Please design the guard that covers the two propellers on one side of a small toy drone. The same piece, turned half a turn, must fit the other side: 200,000 a year.

From the floor, midway between the four rotors: the rotors stand at x 48, y ±34.5. Propellers are 58 mm across; the highest point of a hub is at z 23.3. Each duct has a flat lip at z 22.4, radius 35.3 to 36.7, with a shoulder falling to a ledge at radius 38, z 19. Below it the wall stands back 0.5 mm.

Angles at the front duct run from +x toward the tail; the rear duct mirrors them. The lip is free from -125° to 58°; elsewhere it joins the body. It has slots 1.1 mm wide at radius 36.5, 3.6° long, at 22°, -56° and -121.5°. At x 46.4, y 0 is a 2.7 mm recess with its floor at z 22.6 and a 1.5 mm hole below.

It must come off without tools, pass air freely, and keep a 10 N press off the blades.

Polycarbonate, injection moulded: the bars are thin and must bend without snapping. The piece is symmetrical front to rear, so one mould serves both sides.

Over each rotor an inner ring, 36 mm across its bar's middle, stands on five outer spokes, with three more inside it. The ring's bar is 1.9 by 3.0 mm. The spokes are ovals 1.75 mm wide and 2.75 or 2.5 mm deep, upright to the press and narrow to the air. They follow a dome and clear the hub by 4.5 mm. The fifth spoke, at 140°, has no rim to stand on: it ends 0.6 mm above the body's wing, which is at z 22.9 there, and rests on it under a press.

With bars a fifth thinner each way, and a 33 mm ring on four spokes, I estimate that the centre would take 12 N before it touched, but the ring's weakest place only 5 N of the 10 N. Stiffness grows with the fourth power, 1.25⁴ = 2.4, so the 5 N becomes about 12 N; the fifth spoke also cuts the ring's longest free arc from 38 to 29 mm. The wider ring makes the centre softer by (18 / 16.5)³ = 1.3, which leaves it 12 × 2.4 / 1.3 = 22 N.

That ring alone would let a finger through: 17 mm would lie open between it and the rim, and the blades turn right below. So two more rings of the same bar, 18.2 and 55.4 mm across, bring every opening down to 7.8 mm or less, under the toy trade's 8.6 mm test finger for children over three. Between the largest ring and the body it is under 7 mm.

These rings must bear the 10 N too. The small one runs 21 mm at most between spokes. The large one is weakest beside the body, where it runs 47 mm. As a straight bar laid on its ends it bends 10 × 47³ / (48 × 2300 × 3.5) = 2.7 mm there; its curve adds some twist, and its run past the spokes takes about as much off. With the 0.6 mm under the fifth spoke that makes 3.3 mm, and the blades are over 5 mm below. The estimate is rough, so the first mouldings are to be pressed there with 10 N.

The bars also cost air: over the propeller's 58 mm circle they shut off about 800 of 2,640 mm², or 30%. Whether air still passes freely enough is open: the drone's lift must be measured with them before the mould is cut.

Six square hooks catch 0.4 mm under the ledge; easing them off by fingernail is to be tested. A notch in the rim behind each leaves it on a bridge that can give, and lets the mould form the barb without a slide. Six tabs in the slots and a 1.4 mm peg in the hole take sideways knocks, so the hooks only hold down.

The plate that joins the two cages slopes down toward its outer corners. Set 0.2 mm lower, these would cut up to 0.15 mm into the lip at 52°, and the hooks have only 0.05 mm to spare. With SADDLE_Z at 23.5 they just clear it, and the guard sits on its rim and on the plate's foot.

The model, in build123d:

```python
"""Guard."""

from math import cos, degrees, exp, pi, radians, sin, sqrt, tan
from build123d import *

ROTOR_X, ROTOR_Y = 48, 34.5
JOINT = 19  # height of the joint between lower frame and upper shell
DRAFT = 0.6
DUCT_R = 38
CREST = 22.4
NOTCH_R = 4
NOTCH_X = ROTOR_X + sqrt((DUCT_R + NOTCH_R) ** 2 - ROTOR_Y ** 2)
RIM_R, RIM_TOP, RIM_FROM, RIM_TO = 35.9, 24.8, -125, 58
CAGE_R, CAGE_Z, CAGE_BAR, CAGE_H = 18, 29.2, 1.9, 3
RINGS = [(9.1, CAGE_Z), (CAGE_R, CAGE_Z), (27.7, 28.15)]  # radius and height of a ring's middle; they keep every opening under 8 mm, against fingers
SPOKE_W, SPOKE_H, INNER_SPOKE_H, SPOKE_FLARE, SPOKE_BLEND = 1.75, 2.75, 2.5, 1.65, 1.1
DOME = [(CAGE_R, CAGE_Z), (25, 28.6), (32, 26.6), (36.3, 23.6)]  # radius and height of a spoke's middle
SPOKES = [(99, 94), (16, 22), (-52, -56), (-129, -121.5)]  # angle at the inner ring, and at the rim
INNER_SPOKES = (99, -17, -129)
WING_SPOKE, WING_SPOKE_R = 140, 35  # angle and end of the spoke that rests on the body's wing under a press
CLIPS, CLIP_SPAN, BRIDGE_SPAN, CLIP_WALL, CLIP_CATCH, CLIP_FOOT, BARB = (43, -33, -114), 9, 12.5, 1.2, JOINT - 0.05, 17.7, 0.4
TAB_R = 36.5
TAB_T = 1
TAB_SPAN = 3.4
TAB_L = 1.6
SADDLE_FROM, SADDLE_H, SADDLE_Z, SADDLE_SLOPE = 44.6, 1.7, 23.5, 4.5
SADDLE_FOOT, SADDLE_FOOT_D, SADDLE_SEAT, SADDLE_PEG = (46.4, 0), 2.4, CREST + 0.2, 1.4


def polar(r, angle, z=0.0):
    return Vector(r * cos(radians(angle)), r * sin(radians(angle)), z)


DUCT = Vector(ROTOR_X, -ROTOR_Y, 0)


def through(rows, at, column):
    """The value of a column at a place between the rows, on a smooth curve that doesn't overshoot them."""
    xs, vs = [r[0] for r in rows], [r[column] for r in rows]
    k = max(min(sum(x <= at for x in xs) - 1, len(xs) - 2), 0)
    rates = [(b - a) / (d - c) for a, b, c, d in zip(vs, vs[1:], xs, xs[1:])]
    slopes = [rates[0], *(2 * p * q / (p + q) if p * q > 0 else 0 for p, q in zip(rates, rates[1:])), rates[-1]]
    h = xs[k + 1] - xs[k]
    t = (at - xs[k]) / h
    return (1 + 2 * t) * (1 - t) ** 2 * vs[k] + t * (1 - t) ** 2 * h * slopes[k] + t * t * (3 - 2 * t) * vs[k + 1] + t * t * (t - 1) * h * slopes[k + 1]


def radial(angle):
    """The upright plane through the z axis: its x runs outward, its y up."""
    return Plane((0, 0, 0), x_dir=polar(1, angle), z_dir=polar(1, angle - 90))


def posts(places, d, root, tip, draft=DRAFT):
    """Round bosses or core pins, d across at the tip."""
    wide, way = d / 2 + abs(tip - root) * tan(radians(draft)), (0, 0, tip - root)
    planes = [Plane((p[0], p[1], root), z_dir=way) for p in map(tuple, places)]
    return [Solid.make_cone(wide, d / 2, abs(tip - root), p) if draft else Solid.make_cylinder(d / 2, abs(tip - root), p) for p in planes]


def holes(places, d, mouth, floor):
    return posts(places, d, mouth, floor, 0)


def turned(points, angle=0.0, span=360.0):
    """A polygon of (radius, z), revolved about z over span degrees from angle."""
    with BuildPart() as part:
        with BuildSketch(radial(angle)):
            Polygon(*points, align=None)
        revolve(axis=Axis.Z, revolution_arc=span)
    return part.part


def blended(width, length, flare, blend):
    """Stations along a bar that blends into what it meets at both ends: place and width."""
    near = [k * blend for k in (0, 0.5, 1, 1.6, 2.4, 3.4)]
    middle = length - 2 * near[-1]
    steps = round(middle / (1.3 * blend))
    places = [*near, *(near[-1] + middle * k / steps for k in range(1, steps)), *(length - s for s in near[::-1])]
    return [(s, width + flare * exp(-(min(s, length - s) / blend) ** 1.5)) for s in places]


def oval(width, high):
    return Face(Wire([Edge.make_spline([Vector(width / 2 * sin(k * pi / 6), -high / 2 * cos(k * pi / 6)) for k in range(12)], periodic=True, parameters=list(range(13)))]))


def guard_tabs(play=0.0, foot=CREST - TAB_L):
    """With a play, their slots."""
    r0, r1, span, lead_in = TAB_R - TAB_T / 2 - play, TAB_R + TAB_T / 2 + play, TAB_SPAN + 2 * degrees(play / TAB_R), 0 if play else 0.2
    section = [(r0, CREST + 0.5), (r0, foot + 0.5), (r0 + lead_in, foot), (r1 - lead_in, foot), (r1, foot + 0.5), (r1, CREST + 0.5)]
    return [turned(section, a - span / 2, span) for _, a in SPOKES[1:]]


def dome_height(r):
    return through(DOME, r, 1)


def saddle_plane():
    return Plane((NOTCH_X - NOTCH_R, 0, SADDLE_Z), x_dir=(1, 0, 0)).rotated((0, SADDLE_SLOPE, 0))


def saddle_outline():
    """The plate that joins the two cages, measured from the notch between the ducts."""
    shift = Vector(NOTCH_X - NOTCH_R, 0, 0)
    inner, outer, start = DUCT + polar(RIM_R + 0.2, RIM_TO - 6) - shift, DUCT + polar(DUCT_R - 0.3, RIM_TO - 6) - shift, Vector(SADDLE_FROM, -2.1) - shift
    flip = lambda v: Vector(v.X, -v.Y, 0)
    with BuildSketch() as outline:
        with BuildLine():
            ThreePointArc(start, (start.X / 2, -2.3), inner)
            Line(inner, outer)
            ThreePointArc(outer, (-0.1, 0), flip(outer))
            Line(flip(outer), flip(inner))
            ThreePointArc(flip(inner), (start.X / 2, 2.3), flip(start))
            Line(flip(start), start)
        make_face()
    return outline.sketch


def spoke(start, end, high):
    """An oval bar on the dome between two points of the plan."""
    plan = [start + (end - start) * (k / 6) for k in range(7)]
    path = Edge.make_spline([p + Vector(0, 0, dome_height(max(p.length, CAGE_R))) for p in plan])
    with BuildPart() as part:
        for s, w in blended(SPOKE_W, path.length, SPOKE_FLARE, SPOKE_BLEND):
            along = path % (s / path.length)
            with BuildSketch(Plane(path @ (s / path.length), x_dir=Vector(0, 0, 1).cross(along), z_dir=along)):
                add(oval(w if start.length > CAGE_R or s > CAGE_R / 2 else SPOKE_W, high))
        loft()
    return part.part


def cage():
    """Rim, clips, spokes and rings over the front left duct."""
    hook_r, outer_r, barb_r = DUCT_R + 0.1, DUCT_R + 0.1 + CLIP_WALL, DUCT_R - BARB
    with BuildPart() as part:
        with BuildSketch(radial(RIM_FROM)):
            with BuildLine():
                Polyline((RIM_R, RIM_TOP - 0.55), (RIM_R + 0.05, CREST), (DUCT_R - 0.05, CREST), (DUCT_R, CREST + 0.3))
                Bezier((DUCT_R, CREST + 0.3), (DUCT_R - 0.1, RIM_TOP), (RIM_R + 0.05, RIM_TOP + 0.7), (RIM_R, RIM_TOP - 0.55))
            make_face()
        revolve(axis=Axis.Z, revolution_arc=RIM_TO - RIM_FROM)
        for a in CLIPS:
            add(turned([(DUCT_R - 0.8, CREST), (outer_r, CREST), (outer_r, CREST + 0.3), (outer_r - 0.1, CREST + 0.9), (DUCT_R - 0.8, CREST + 1.2)], a - BRIDGE_SPAN / 2, BRIDGE_SPAN))
            add(turned([(RIM_R - 1, CREST - 1), (hook_r + 0.05, CREST - 1), (hook_r + 0.1, RIM_TOP + 1), (RIM_R - 1, RIM_TOP + 1)], a - CLIP_SPAN / 2, CLIP_SPAN), mode=Mode.SUBTRACT)
            add(turned([(hook_r + 0.06, CREST), (hook_r, CLIP_CATCH), (barb_r, CLIP_CATCH), (barb_r, CLIP_CATCH - 0.25), (hook_r + 0.1, CLIP_FOOT),
                        (outer_r - 0.12, CLIP_FOOT), (outer_r - 0.06, CREST)], a - CLIP_SPAN / 2, CLIP_SPAN))
        add(guard_tabs())
    with BuildPart() as whole:
        for ring in RINGS:
            with BuildSketch(radial(180)):
                with Locations(ring):
                    RectangleRounded(CAGE_BAR, CAGE_H, 0.7)
            revolve(axis=Axis.Z)
        add(holes([(0, 0)], 2.2, CAGE_Z - SPOKE_H / 2, CAGE_Z + SPOKE_H / 2))
        for a in INNER_SPOKES:
            add(spoke(polar(0.5, a), polar(CAGE_R - 0.15, a), INNER_SPOKE_H))
        for k, (a0, a1) in enumerate(SPOKES):
            add(spoke(polar(CAGE_R + 0.05, a0), polar(DOME[-1][0] if k else ROTOR_Y + 0.5, a1), SPOKE_H))
        add(spoke(polar(CAGE_R + 0.05, WING_SPOKE), polar(WING_SPOKE_R, WING_SPOKE), SPOKE_H))
        add(part.part)
    return whole.part


front = cage().translate(DUCT)
with BuildPart() as saddle:
    extrude(saddle_plane() * saddle_outline(), amount=SADDLE_H / 2, both=True)
    fillet(saddle.faces().sort_by(Axis.Z)[-1].edges(), 0.5)
    # Its foot stands on the waist, with a peg in it
    add(posts([SADDLE_FOOT], SADDLE_FOOT_D, SADDLE_Z + SADDLE_H, SADDLE_SEAT) + holes([SADDLE_FOOT], SADDLE_PEG, SADDLE_SEAT, SADDLE_SEAT - TAB_L))
    chamfer(saddle.faces().sort_by(Axis.Z)[0].edges(), 0.3)
with BuildPart() as part:
    add(saddle.part)
    add([front, front.mirror(Plane.XZ)])

result = part.part
```
